Cultures in a heated shaker are watched through its hood. This is the hood's side pane, one at each end of a bent 8 mm acrylic panel. Points are (ahead, below) in mm from the top of the housing wall's front edge.

- Wall edge: (0,0), (97,322), (295,419), then level to (360,419). The 8 mm sponge seal on it should be squeezed to 5.5.
- Console, ahead of the wall: slopes up from (361,419) to (391,388). The pane must clear it.
- Panel, outer face: (10,3.5), (306,28), (325,52), (386.5,389); the two bends have 18 mm outside radius.
- Hinge bracket: folded over the top edge from 9 to 61 ahead, inside radius 3.
- Metal sleeves, 8 mm across, cross the pane at (39.3,29.9) and (60.1,98.9). They carry the gas spring's force and must not load the pane.
- A 6 x 3 mm magnet must face a sensor at (272.5,408) in the left wall.
- Inside up to 80 °C, outside room air. Users wipe with detergent or 70% ethanol.
- 3,000 a year, preferably one shape for both sides.

The pane must be clear and join an acrylic panel without a frame, so it is acrylic too, cemented to the panel's ends. It is routed from 10 mm cast sheet and its edges are polished. Acrylic crazes in ethanol, so the wish for ethanol wiping is missed: the hood gets soapy water only.

The front and top follow the panel's outer face, with the same 18 mm corners. The lower edge runs 5.5 mm off the wall's edge, which squeezes the 8 mm seal by 2.5 mm. Ahead of the wall it slants up and clears the console by about 2.4 mm. Along the hinge bracket the top edge is 3 mm lower, to clear the inside of its fold.

The sleeve holes are 8.5 mm. Acrylic grows about 53 millionths per kelvin more than steel; over the 72 mm between the holes and 60 K that is 0.23 mm, within the play.

The magnet's pocket is 6.1 mm wide and 3 mm deep, drilled into the middle of the lower edge with about 2 mm of acrylic on each side. Being central, it lets one shape serve left and right.

The model, in OpenSCAD:

```openscad
/* Hood cheek, seen from the side: x runs to the rear and y up.
   The top of the wall's front edge, from which the brief measures, is at BROW. */

$fn = 96;

SILL = [-168, 106];
KNEE = [30, 203];
BROW = [127, 525];
SEAL_GAP = 5.5;
NOTCH = [-234, 106];
HOOD_FRONT = [[-179, 497], [-198, 473], [-259.5, 136]];  // the panel's lower edge has no seal: fresh air enters there
HOOD_T = 8;
HOOD_R = 10;
CHEEK_T = 10;
BRACKET_T = 3;
BRACKET_W = 57;
CHEEK_SCREWS = [[40, 29], [112, 29]];  // down the wall's edge, ahead of it
SLEEVE_D = 8;
SENSOR_UP = 25;
MAGNET_D = 6;
MAGNET_T = 3;  // the reed opens once the hood's front edge has risen some 5 mm
EPS = 0.01;

function way(a, b) = (b - a) / norm(b - a);

function left(v) = [-v.y, v.x];

// The polyline that runs d to the left of path.
function shifted(path, d) =
    let (last = len(path) - 2,
         normals = [for (i = [0:last]) left(way(path[i], path[i + 1]))])
    [for (i = [0:last + 1])
        let (m = normals[max(i - 1, 0)], n = normals[min(i, last)])
        path[i] + (m + n) * d / (1 + m * n)];

// A point measured from the top of the wall's front edge.
function edge(down, ahead) =
    BROW + way(BROW, KNEE) * down - left(way(BROW, KNEE)) * ahead;

// The arc that rounds corner p between its neighbours a and b.
function arc(a, p, b, r) =
    let (u = way(a, p),
         v = way(p, b),
         turn = atan2(cross(u, v), u * v),
         side = sign(turn),
         centre = p - u * r * tan(abs(turn) / 2) + left(u) * side * r,
         steps = ceil($fn * abs(turn) / 360),
         heading = atan2(u.y, u.x))
    [for (i = [0:steps])
        let (h = heading + turn * i / steps)
        centre - side * r * [-sin(h), cos(h)]];

// Corners are [point, radius]; radius 0 leaves a corner sharp.
function rounded(corners) =
    let (n = len(corners))
    [for (i = [0:n - 1])
        let (p = corners[i][0], r = corners[i][1])
        each r == 0 ? [p] : arc(corners[(i + n - 1) % n][0], p, corners[(i + 1) % n][0], r)];

HOOD_START = edge(5, SEAL_GAP);
HOOD_WAY = way(HOOD_START, HOOD_FRONT[0]);
SEAL_PATH = [[NOTCH.x + 1, NOTCH.y], SILL, KNEE, BROW];
SEAL_WAY = way(SILL, KNEE);
MAGNET_AT = SILL + SEAL_WAY * SENSOR_UP + left(SEAL_WAY) * SEAL_GAP;

CHEEK_POINTS = [for (p = CHEEK_SCREWS) edge(p[0], p[1])];

cheek_edge = shifted(SEAL_PATH, SEAL_GAP);
sill = cheek_edge[1];
knee = cheek_edge[2];
step = HOOD_START + HOOD_WAY * BRACKET_W;
down = left(HOOD_WAY) * BRACKET_T;

module side() {  // the step makes room for the hinge bracket's bend
    polygon(rounded([
        [edge(8.5, SEAL_GAP), 0],
        [step + down, 5],
        [step + HOOD_WAY * 4, 0],
        [HOOD_FRONT[0], HOOD_R + HOOD_T],
        [HOOD_FRONT[1], HOOD_R + HOOD_T],
        [HOOD_FRONT[2], 0],
        [[NOTCH.x - 2, sill.y], 0],
        [sill, 12],
        [knee, 12]
    ]));
}

module cheek() {
    difference() {
        linear_extrude(height = CHEEK_T) side();

        for (p = CHEEK_POINTS)
            translate([p.x, p.y, -EPS])
                cylinder(d = SLEEVE_D + 0.5, h = CHEEK_T + 2 * EPS);

        // magnet pocket in the lower edge
        translate([MAGNET_AT.x, MAGNET_AT.y, CHEEK_T / 2])
            rotate([-90, 0, atan2(SEAL_WAY.y, SEAL_WAY.x)])
                cylinder(d = MAGNET_D + 0.1, h = 2 * MAGNET_T, center = true);
    }
}

cheek();
```
